Inside each lift cylinder of a concrete screed, this part joins an upper rod of 38.1 mm to a lower one of 47.6 mm and drives both. The bore is 60 mm, and the inner ends of the two glands are 395 mm apart, for 300 mm of travel. A 9.6 mm oil port lies 35 mm above the lower gland and must never be covered. Both rods have a 29 mm pilot bore, 16 mm deep, and behind it an M27 × 2 thread down to 53 mm. Seal (60 × 49 × 4.2 mm) and guide bands (57 × 60 × 12 mm) are bought. At 160 bar it pushes down with 27 kN and up with 17 kN, and drag on the head loads it sideways with 9 kN. We make 240 a year.

From 395 mm between glands, 300 mm of travel leave 95 mm for the piston. I split that into a 50 mm body and a 45 mm hub below it. The hub is the lower stop. It is 56 mm across, so oil flows round it, and at the bottom it keeps the body above the port, whose upper edge is at 39.8 mm.

The body is 59.5 mm across and never touches the bore: two guide bands near its ends take the 9 kN at about 6 MPa, with the seal between them.

At each end a 28.96 mm pilot centres the rod and an M27 stud draws it against a shoulder, so the shoulder takes the push. The pull of 17 kN puts 37 MPa into the thread's relief. Drag is worse: 9 kN at the middle of the body, 70 mm above the lower shoulder, bends that joint with 630 N m. The 24 mm relief alone would see about 460 MPa, more than C45 bears, so the shoulder must stay shut. On the lower rod's end face, 30 mm inside and 45.6 mm outside, that takes 77 kN of preload, and 94 kN with the pull. So the lower rod is screwed up with 600 N m. At a friction of 0.16 that gives 105 kN; at 0.10 it gives 163 kN, and 360 MPa in the relief, or about 410 MPa with the torsion. C45 doesn't bear that either, so the steel must change to 42CrMo4, quenched and tempered, which bears 650 MPa at this size. Meanwhile a bored clamp block holds the upper rod by its chromed shank. Its flats are only 14.6 mm wide, over a wall of 2.5 mm, and a spanner would press on their edges with 41 kN and squeeze the bore oval. Everything is round and coaxial, so it is turned in one piece, from 42CrMo4 instead of C45.

The part in OpenSCAD (millimetres):

```openscad
// Piston. Runs on two guide rings, with its seal between them. A stud at each end takes a rod, and the hub is the lower stop

$fn = 96;

PITCH = 2;
BORE = 60;
GUIDE_T = 1.5;
PISTON_GUIDE_W = 12;
PISTON_GUIDES_Z = [3, 35];
PISTON_L = 50;
PISTON_HUB = [56, 45];
PISTON_SEAL = [49, 4.2];  // ISO 7425-1 groove: root, width
// the joints of the lift rods
STUD = 27;
STUD_L = 33;
PILOT = 29;
PILOT_L = 16;

function reversed(points) = [for (i = [len(points) - 1 : -1 : 0]) points[i]];

// Profile of a threaded end from its shoulder at z, with relief and chamfer.
function stud(d, z, length, way = 1) =
    let (root = d - 1.5 * PITCH)
    [
        [root, z],
        [root, z + way * 4],
        [d, z + way * 4],
        [d, z + way * (length - (d - root) / 2)],
        [root, z + way * length],
        [0, z + way * length]
    ];

// Profile of a lift rod's joint from its shoulder at z: a pilot centres it, and a thread draws it home.
function rod_stud(z, way = 1) =
    let (pilot = PILOT - 0.04, end = z + way * PILOT_L)
    concat(
        [[pilot, z], [pilot, end - way * 1.5], [pilot - 1, end - way * 0.5]],
        stud(STUD, end - way * 0.5, STUD_L, way)
    );

// A solid of revolution about z through the points [diameter, z].
module turned(profile) {
    rotate_extrude()
        polygon([for (p = profile) [p[0] / 2, p[1]]]);
}

module ring(inside, outside, z0, z1) {
    turned([[inside, z0], [outside, z0], [outside, z1], [inside, z1]]);
}

d = BORE - 0.5;
hub = PISTON_HUB[0];
low = PISTON_HUB[1];
root = PISTON_SEAL[0];
width = PISTON_SEAL[1];
top = low + PISTON_L;

difference() {
    turned(concat(
        reversed(rod_stud(0, -1)),
        [
            [hub - 2, 0], [hub, 1], [hub, low],
            [d - 2, low], [d, low + 1], [d, top - 1], [d - 2, top]
        ],
        rod_stud(top)
    ));
    ring(root, BORE, low + (PISTON_L - width) / 2, low + (PISTON_L + width) / 2);
    for (z = PISTON_GUIDES_Z)
        ring(BORE - 2 * GUIDE_T, BORE, low + z - 0.1, low + z + PISTON_GUIDE_W + 0.1);
}
```
